Under each tail fin of a block-built race car hangs a piece that makes the tail sweep upward to the rear. From the middle of its base plane, with x to the rear, it covers grid cells at x -8 and 8 on a 16 mm grid and is one 16 mm brick high; a long plate above grips it at both cells, in seats made for studs 9.8 mm across and 4 mm high. In other builds a block below should still plug into the front cell. It carries little but its own weight and a child's handling, and 200,000 are wanted yearly, two for each car.

Only the two studs on top hold this piece, so it should be light: an ABS moulding with 1.5 mm walls, open below.

It is a 1 x 2 brick cut off along a rising plane. The front half keeps its full height and flat rim, with ribs and a complete seat, so a block below still fits. From the middle the rim climbs 9 mm over 16 mm, about 29 degrees, which leaves some 7 mm of height at the tail end.

A closed sloping floor would look tidier from below but would need a core from another direction. With the slope open, everything draws straight up and down, and the parting simply follows the rising rim in a two-plate mould.

The studs are hollow, 9.8 mm across, and grip the plate above like those of any other block.

CAD program (CadQuery, mm):

```python
"""Inverted slope."""

from math import radians, tan
import cadquery as cq

PITCH = 16
BRICK = PITCH
PLAY = 0.1  # each side of a block stands this far inside its grid line
WALL = 1.5
DRAFT = 0.5
SLOPE = tan(radians(DRAFT))
PIN_SLOPE = tan(radians(0.8))  # draft of bosses, tubes and core pins
EDGE = 0.7
INSIDE_R = 0.5  # between wall and top
STUD_D = 9.8
STUD_BORE = 8
STUD_H = 4
STUD_HOLE = 4.2  # through the floor of each stud of a brick or plate
STUD_LAND = 2.8  # parallel up to here, then a lead-in
GRIP = 0.04  # a stud is this much wider than its seat; block moulds are tuned to 0.02 in trials
SEAT_H = 4.1
RIB = 1.0
RIB_LIFT = 0.3  # ribs and tubes end above the rim
RIB_TRIM = 0.15  # depth of the stud's seat in a rib or tube
UNDERCUT_RISE = 9  # of the inverted slope, over one pitch

CELLS = [(-PITCH / 2, 0), (PITCH / 2, 0)]


def plan(inset=0):
    """Outline of a block, with corners round about the corner studs."""
    wide = PITCH - 2 * (PLAY + inset)
    return cq.Workplane("XY").slot2D(PITCH + wide, wide)


def stud(root=0.25):
    return (
        cq.Workplane("XZ")
        .polyline([
            (STUD_BORE / 2 - 0.08, 0),
            (STUD_D / 2 + root, 0),
            (STUD_D / 2, root),
            (STUD_D / 2, STUD_LAND),
            (STUD_D / 2 - 0.05, STUD_H),
            (STUD_BORE / 2, STUD_H),
        ])
        .close()
        .revolve(360, (0, 0, 0), (0, 1, 0))
        .faces(">Z").edges().fillet(0.3)
    )


def seat():
    """The room of one stud, with a lead-in."""
    radius = (STUD_D - GRIP) / 2
    return (
        cq.Workplane("XZ")
        .polyline([(0, 0), (radius + 0.35, 0), (radius, 0.7), (radius, SEAT_H), (0, SEAT_H)])
        .close()
        .revolve(360, (0, 0, 0), (0, 1, 0))
    )


def grip_rib(depth):
    """A rib on the wall, which holds a stud of the block below."""
    tall = depth - RIB_LIFT
    grow, near = tall * SLOPE, STUD_D / 2 - RIB_TRIM
    return (
        cq.Workplane(cq.Plane((0, 0, depth), (1, 0, 0), (0, 0, -1)))
        .center((near - grow + PITCH / 2) / 2, 0)
        .rect(PITCH / 2 - near + grow, RIB + 2 * grow)
        .extrude(tall, taper=DRAFT)
    )


def grip_tube(depth):
    """Tube between the studs of the block below, which presses them against the ribs."""
    tall, near = depth - RIB_LIFT, STUD_D / 2 - RIB_TRIM
    radius = PITCH / 2 - near
    bore = radius - RIB - RIB_TRIM - depth * PIN_SLOPE
    outside = cq.Solid.makeCone(radius, radius + tall * PIN_SLOPE, tall, cq.Vector(0, 0, RIB_LIFT))
    inside = cq.Solid.makeCone(bore + (depth + 0.1) * PIN_SLOPE, bore, depth + 0.1)
    return cq.Workplane(obj=outside).cut(cq.Workplane(obj=inside))


def underside(depth):
    """What the core forms in a block: its room, less ribs and tubes, with a seat for each stud."""
    core = plan(WALL).extrude(depth - WALL, taper=DRAFT).faces(">Z").edges().fillet(INSIDE_R)
    core = core.cut(grip_tube(depth))
    rib = grip_rib(depth)
    for (x, y), angles in zip(CELLS, [(90, 180, 270), (0, 90, 270)]):
        for angle in angles:
            core = core.cut(rib.rotate((0, 0, 0), (0, 0, 1), angle).translate((x, y, 0)))
    for x, y in CELLS:
        core = core.union(seat().translate((x, y, 0)))
    return core


def block(height):
    body = plan().extrude(height, taper=DRAFT).faces(">Z").edges().fillet(EDGE)
    body = body.cut(underside(height))
    for x, y in CELLS:
        body = body.union(stud().translate((x, y, height)))
    holes = cq.Workplane("XY", origin=(0, 0, height)).pushPoints(CELLS).circle(STUD_HOLE / 2).extrude(-WALL)
    return body.cut(holes)


def undercut(reach):
    """All that lies below the rising underside of the inverted slope."""
    return (
        cq.Workplane("XZ")
        .polyline([(0, 0), (reach, reach * UNDERCUT_RISE / PITCH), (reach, -reach), (0, -reach)])
        .close()
        .extrude(reach, both=True)
    )


result = block(BRICK).cut(undercut(2 * PITCH))
```
